A robot's teach pendant rests in a cradle bent from 3 x 40 mm steel strip, on the front of a 50 mm wide post. Operators slap the pendant's stop button, and the strip needs support from behind.

Datum: the post's front face, at the underside of the cradle's shelf. The shelf runs forward and bends down into a back that leans 16°. The back's rear face passes through 53 mm out, 9 mm down, and ends at 86 mm out, 126 mm down. A cross strip 3 mm thick lies on that rear face, from 60 out and 36 down to 73 out and 80 down.

Allow 200 N on the button, which acts with a lever of 81 mm about the shelf's root. We need 60 a year.

The strip cannot take the slap: 200 N x 81 mm = 16 N m on a section modulus of 60 mm³ is 270 MPa, above the yield of mild steel. An upright plate between shelf, back and post turns that bending into load in its own plane. The plate is 5 mm thick and 108 mm deep, and its middle lies 54 mm below the shelf, where the slap's lever is 133 mm: 27 N m on a section modulus of 9800 mm³ is 2.7 MPa, and the push itself adds 0.4 MPa, so the thickness is chosen for easy welding.

The outline follows its neighbours. The top edge lies under the shelf, the rear edge on the post, and the front edge leans 16° with the back. The upper front corner is cut away to clear the inside of the bend.

A notch 3 mm deep lets the cross strip pass, with 1 mm to spare at each end. The web stops short of the back's lower end. It is laser-cut from S235 in one flat piece, with no bends or holes.

The part in build123d (millimetres):

```python
"""Cradle web. Takes a blow on the stop button into the post.

The origin is on the post's front face, 20.7 mm above the underside of the shelf; forward is -Y, and up is +Z.
"""

import math
from build123d import *

BED_TOP = 800
TUBE = 50
BAY_TOP = BED_TOP - TUBE
TAB_T = 5
PENDANT_AT = (-1468, -22, 838)
PENDANT_LEAN = 16
CHEEKS_DOWN = (150, 196)
FRAME_T = 3


def outline(points, plane=Plane.XY):
    """A polygon; a third number rounds that corner."""
    with BuildSketch(plane) as sketch:
        with BuildLine():
            Polyline(*[p[:2] for p in points], close=True)
        make_face()
        for p in points:
            if len(p) == 3:
                fillet(sketch.vertices().sort_by_distance((p[0], p[1], 0))[0], p[2])
    return sketch.sketch


def prism(points, length, plane=Plane.XY, mode=Mode.ADD):
    extrude(outline(points, plane), length, dir=plane.z_dir, mode=mode)


def pendant_point(down, out):
    """y and z of a point on the leaning pendant, from the top of its back."""
    c, s = math.cos(math.radians(PENDANT_LEAN)), math.sin(math.radians(PENDANT_LEAN))
    return (PENDANT_AT[1] - down * s - out * c, PENDANT_AT[2] - BAY_TOP - down * c + out * s)


knee, toe = pendant_point(122, -FRAME_T), pendant_point(225, -FRAME_T)
top, (upper, lower) = pendant_point(110, 0)[1] - FRAME_T, CHEEKS_DOWN
notch = [pendant_point(down, -k * FRAME_T) for down, k in ((upper - 1, 1), (upper - 1, 2), (lower + 1, 2), (lower + 1, 1))]
with BuildPart() as p:
    prism([(0, top), (knee[0] + 10, top), knee, *notch, toe, (0, toe[1])], TAB_T, Plane.YZ.offset(-TAB_T / 2))

result = p.part
```
